This hinged cover closes the open side of a band saw's wheel housing. With x along the band from the bow's hinge, y up the wheels' plane from the lower run and z outward from the band's middle, the housing's rim lies at z 17.5, from y −43 to 305 and out to x 1,034, with 1.5 mm of edging between it and the cover. Below y 261 the throat from x 304 to 688 stays open; beside the band's guides the housing steps back further: at the rear it slants from x 304 at y 98 through x 280 at y 62 and x 256 at y 56 to x 248 at the bottom, and at the front it begins only at x 730 below y 52. An arm takes the upper rear corner to x 73. The drive hub at (146, 145), 60 across, ends at z 40; the idler's bolt at (870, 145) ends at z 20.3. Two 72 mm hinges at x 152 and 811 have their pins at y −50, z 21; M6 knobs in the housing's top at x 316 and 676, z 10, clamp the cover. A shutter over the drive hub, which also closes the housing's rear end (out to x −15) behind the cover, runs on rails at x 178, y 27 and 275; two M4 screws at x 164 and 192, y 278, hold the upper rail. Yearly need: 1,500.

A sheet almost a metre long must stay flat and light enough to swing by hand, so I press it from 1.2 mm DC01. The blank is cut by laser; one tool forms the dome and bead and wipes down the lip.

The sheet's inner face lies at z 19. The idler's bolt stands 1.3 mm further out, so a dome 22 high is pressed over it. A dome over the drive hub would block the shutter, so the hub passes through a 70 mm hole, 5 mm clear all round, which the shutter closes. A bead 3 high runs round the idler and stiffens the widest flat area.

Along the top a lip folds down over the housing from x 271 to 744. Its two slots, 7 wide, are open at the edge, so the knobs are only slackened and can't get lost. The rear edge stops at x 74 beside the arm; only a tongue between y 2 and 30 runs on to x 40, to close the corner under the shutter. Hands meet the edges, so these are broken by 0.3 mm.

CAD program (build123d, mm):

```python
"""Wheel cover."""

import math
from build123d import *

ADD, CUT, KEEP = Mode.ADD, Mode.SUBTRACT, Mode.INTERSECT
X, Y, Z = Vector(1, 0, 0), Vector(0, 1, 0), Vector(0, 0, 1)
ORIGIN = (0, 0, 0)
SIDES = (-1, 1)
EDGE_BREAK, FINGER_HOLE_D = 0.3, 18  # cut edges that a hand meets are broken so far, also round holes from that size


def at(point, way=Z, across=None):
    """The place with its origin at point, its z along way and its x along across."""
    way = Vector(way).normalized()
    guide = Vector(across) if across is not None else (Y if abs(way.X) > 0.9 else X)
    return Plane(origin=point, x_dir=guide - way * guide.dot(way), z_dir=way).location


def spot(frame, point=ORIGIN):
    return (frame * Pos(point)).position


def heading(frame, way):
    return spot(frame, way) - spot(frame)


CLEAR = {3: 3.4, 4: 4.5, 5: 5.5, 6: 6.6, 8: 9, 10: 11, 12: 12.5, 16: 16.5}
BLADE_L = 2362
BLADE_T = 0.8
BAND_WHEEL_R = 145
BAND_R = BAND_WHEEL_R + BLADE_T / 2
DRIVE_X = 146
IDLER_X = DRIVE_X + BLADE_L / 2 - math.pi * BAND_R
BOW_NOSE = 1034
BOW_TOP = 305
BOW_BOTTOM = -43
BOW_KNEE = 902
BOW_BROW = 251
THROAT = (304, 688)
THROAT_TOP = 261
BOW_CHIN, BOW_CHEEK, BOW_JAW_X = (730, 52), [(THROAT[0], 98, 40), (280, 62)], 248  # the wheel houses step back from the guides
COVER_Z = 19
COVER_T = 1.2
COVER_REAR = 74
COVER_LIP = (271, 744)
COVER_FACE, COVER_HOLE_D = COVER_Z + COVER_T, 70
COVER_NOTCH, COVER_TONGUE = (752, -25), [(COVER_REAR, 2), (40, 30), (COVER_REAR, 30)]
DOME, BEAD, BEAD_R = [(42, 22), (58, 0), (62, 0)], [(12, 3), (17, 0), (21, 0)], 128  # half sections: reach, height
COVER_KNOBS_X, COVER_KNOB_Z = (316, 676), 10
SHUTTER_Y = (27, 275)
RAIL_X = 178
RAIL_SCREWS = [(a * 14, -3) for a in SIDES]
CLAMP_RAIL = Pos(RAIL_X, SHUTTER_Y[1], COVER_FACE) * Rot(0, 0, 180)
COVER_FORMS = [(DOME, (IDLER_X, BAND_R), 0), (BEAD, (IDLER_X - 70, BAND_R + BEAD_R), 70, BEAD_R)]


def outline(corners):
    """A sketch through corners (x, y), or (x, y, radius) where they are rounded."""
    with BuildSketch() as sketch:
        with BuildLine():
            Polyline(*[corner[:2] for corner in corners], close=True)
        make_face()
        for x, y, radius in (corner for corner in corners if len(corner) > 2):
            fillet(sketch.vertices().sort_by_distance((x, y, 0))[0], radius)
    return sketch.sketch


def oblong(x, y, *radius):
    return [(x[0], y[0], *radius), (x[1], y[0], *radius), (x[1], y[1], *radius), (x[0], y[1], *radius)]


def slot(start, end, width):
    start, end = Vector(start), Vector(end)
    with BuildSketch() as sketch:
        SlotCenterPoint((start + end) / 2, end, width)
    return sketch.sketch


def bent(line, thickness, radii=None):
    """The section of a sheet whose middle follows line, with that inside radius at all bends, or with a list of them."""
    radii = [0, *radii, 0] if isinstance(radii, list) else [radii or thickness] * len(line)
    points = [Vector(point) for point in line]
    ways = [(b - a).normalized() for a, b in zip(points, points[1:])]
    faces = {1: [], -1: []}
    for point, radius, before, after in zip(points, radii, ways[:1] + ways, ways + ways[-1:]):
        shift, turning = Z.cross(before + after) * (thickness / 2 / (1 + before.dot(after))), before.cross(after).Z
        for side, face in faces.items():
            corner = tuple(point + shift * side)[:2]
            face.append((*corner, radius + thickness * (side * turning < 0)) if abs(turning) > 1e-6 else corner)
    return outline(faces[1] + faces[-1][::-1])


def prism(axis, shape, span, mode=ADD, taper=0, frame=Pos()):
    """Extrudes a sketch or a list of corners over span; its two coordinates are the other axes in their order."""
    plane, way = {"X": (Plane.YZ, X), "Y": (Plane.XZ, Y), "Z": (Plane.XY, Z)}[axis]
    sketch = outline(shape) if isinstance(shape, list) else shape
    length = span[1] - span[0]
    extrude(frame * Pos(way * span[0]) * plane.location * sketch, abs(length), dir=heading(frame, way * length).normalized(), taper=taper, mode=mode)


def kinks(part, edges, inside=False):
    """Those of the edges that are sharp outside corners, or sharp inside ones."""
    def sharp(edge):
        sides = [(face.normal_at(edge @ 0.5), rim[edge]) for face, rim in rims if edge in rim]
        (left, border), (right, _) = sides[0], sides[-1]
        return (left - right).length > 0.1 and (left.cross(right).dot(border % 0.5) < 0) == inside

    rims = [(face, {edge: edge for edge in face.edges()}) for face in part.faces()]  # each edge, as it runs round that face
    return [edge for edge in edges if sharp(edge)]


def deburred(panel, thickness):
    """A sheet that is too large or too thin for the tumbler; its cut edges are brushed on both sides."""
    with BuildPart() as sheet:
        add(panel)
        rims = [edge for edge in sheet.edges() if edge.length > (math.pi * FINGER_HOLE_D if edge.is_closed else thickness + 0.1)]
        chamfer(kinks(sheet.part, rims), EDGE_BREAK)
    return sheet.part


def block(x, y, z, mode=ADD, frame=Pos()):
    with Locations(frame * Pos(sum(x) / 2, sum(y) / 2, sum(z) / 2)):
        Box(abs(x[1] - x[0]), abs(y[1] - y[0]), abs(z[1] - z[0]), mode=mode)


def bosses(diameter, places, way, length, mode=ADD):
    with Locations(*[at(place, way) for place in places]):
        Cylinder(diameter / 2, length, align=(Align.CENTER, Align.CENTER, Align.MIN), mode=mode)


def holes(diameter, places, way, depth):
    bosses(diameter, places, way, depth, CUT)


def turned(profile, mode=ADD, frame=Pos(), arc=360):
    """Revolves corners (radius, z) about the frame's z."""
    sketch = outline(profile) if isinstance(profile, list) else profile
    revolve(frame * Plane.XZ.location * sketch, Axis(spot(frame), heading(frame, Z)), arc, mode=mode)


def cover_nose(inset):
    """The cover's edge round the idler, drawn inset from where it lies."""
    return [(BOW_KNEE - 0.2 * inset, BOW_TOP + COVER_T - inset, 120 - inset), (BOW_NOSE - inset, BOW_BROW + 1 - 0.7 * inset, 10 - inset), (BOW_NOSE - inset, BOW_BOTTOM + inset, 120 - inset)]


def pressed(half, z):
    """The section of an embossment in a sheet that lies on z, from its middle outward."""
    return bent([(reach, z + COVER_T / 2 + height) for reach, height in [(0, half[0][1]), *half]], COVER_T, 5)


def emboss(z, half, start, length, bend=0):
    """Presses a form with round ends: it runs so far along x from start, and then through a half turn of radius bend."""
    section, first = pressed(half, z), Pos(start)
    second = first * Pos(length, 0, 0)
    last = second * Pos(0, -2 * bend, 0) * Rot(0, 0, 180 * bool(bend))
    for shape, mode in ((outline(oblong((0, half[-1][0]), (z, z + COVER_T))), CUT), (section, ADD)):
        whole = shape + shape.mirror(Plane.YZ)
        with BuildPart() as form:
            turned(shape, frame=first * Rot(0, 0, 90), arc=180 if length else 360)
            if length:
                prism("X", whole, (0, length), frame=first)
                if bend:
                    turned(Pos(bend, 0) * whole, frame=second * Pos(0, -bend, 0) * Rot(0, 0, -90), arc=180)
                turned(shape, frame=last * Rot(0, 0, -90), arc=180)
        add(form.part, mode=mode)


def lip_section(end):
    y, z = BOW_TOP + COVER_T / 2, COVER_Z + COVER_T / 2
    return bent([(y - 5, z), (y, z), (y, end)], COVER_T, 1.5)


def cover_panel():
    top, beam, chin_x, chin_y = BOW_TOP + COVER_T, THROAT_TOP + 3, BOW_CHIN[0] - 1, BOW_CHIN[1] - 1
    with BuildPart() as cover:
        prism("Z", [(COVER_REAR, top), *cover_nose(0), (COVER_NOTCH[0], BOW_BOTTOM), COVER_NOTCH, (chin_x, COVER_NOTCH[1]), (chin_x, chin_y), (THROAT[1], chin_y),
                    (THROAT[1], beam), (THROAT[0], beam), *BOW_CHEEK, (BOW_JAW_X, 3), (BOW_JAW_X, BOW_BOTTOM), (COVER_REAR, BOW_BOTTOM), *COVER_TONGUE], (COVER_Z, COVER_FACE))
        block((COVER_LIP[0] - 1.5, COVER_LIP[1] + 1.5), (top - 4, top), (COVER_Z, COVER_FACE), CUT)
        with BuildPart():  # the lip that the knobs clamp
            prism("X", lip_section(1), COVER_LIP)
            prism("Y", [(COVER_LIP[0], 22), (COVER_LIP[0], 16), (COVER_LIP[0] + 24, 1), (COVER_LIP[1] - 30, 1), (COVER_LIP[1], 16), (COVER_LIP[1], 22)], (top - 6, top + 1), KEEP)
            for x in COVER_KNOBS_X:
                prism("Y", slot((x, COVER_KNOB_Z), (x, -5), 7), (top - 2, top + 1), CUT)
        holes(COVER_HOLE_D, [(DRIVE_X, BAND_R, COVER_Z)], Z, COVER_T)
        holes(CLEAR[4], [spot(CLAMP_RAIL, place) for place in RAIL_SCREWS], -Z, COVER_T)
    return cover.part


with BuildPart() as cover:
    add(cover_panel())
    for form in COVER_FORMS:
        emboss(COVER_Z, *form)

result = deburred(cover.part, COVER_T)
```
